If the gantry's carriage overruns, it must hit a buffer at either end of the beam. What it hits them with is your part.

Along the beam, measured from its left end, the two buffers' free faces lie at 180 and 7,820 mm. The carriage must meet them when its middle is at 480 mm on the left and 7,520 mm on the right. The buffers' axes run 49.6 mm behind the carriage plate's rear face, at one height. Each buffer is 50 mm in diameter, with a flat nose of 38 mm. Behind the carriage there is 80 mm to the beam's end plates, which it passes at the middle joint.

Reckon with 24 kN: a 3 t carriage arriving at 250 mm/s with its drive still pushing at 9 kN, stopped by the buffer in 30 mm. One a machine, 24 a year.

Both stops ask for the same distance: 480 - 180 and 7,820 - 7,520 are each 300 mm. One straight bar, 600 mm long and centred on the carriage, therefore serves both ends. Two separate blocks would need two settings.

I saw it from S355 flat bar, 70 x 50 mm, and weld it to the carriage plate on its 50 mm side. It then reaches 70 mm back, and the buffer's nose ends at 68.6 mm, so the whole nose lands on steel. The 50 mm height covers the nose with 6 mm to spare above and below.

Pressure isn't a concern: 24 kN on the nose's 1,134 mm² is 21 MPa. The push is 49.6 mm off the plate and tries to tip the bar with 1.2 kN m, which the long welded foot spreads over 600 mm. The sawn ends are the striking faces and need no machining.

The model, in FreeCAD:

```python
"""X striker, drawn standing on its left end: z runs along the beam, x back from the carriage plate, y up. The origin is the middle of that end."""

import FreeCAD as App
import Part
from FreeCAD import Vector

BUFFER_H = 60
STOP_L = 120
MODULE = 4000
BEAM_L = 2 * MODULE
X_STROKE = (-6950, 50)
OVERTRAVEL = 20
X_RANGE = (X_STROKE[0] - OVERTRAVEL, X_STROKE[1] + OVERTRAVEL)
CARRIAGE_X = 7450
X_STRIKER_L = 2 * (BEAM_L - STOP_L - BUFFER_H - CARRIAGE_X - X_RANGE[1])
STRIKER_W, STRIKER_H = 50, 70

width = STRIKER_H
length = STRIKER_W
thickness = X_STRIKER_L

result = Part.makeBox(width, length, thickness, Vector(-width / 2, -length / 2, 0))
Part.show(result)
```
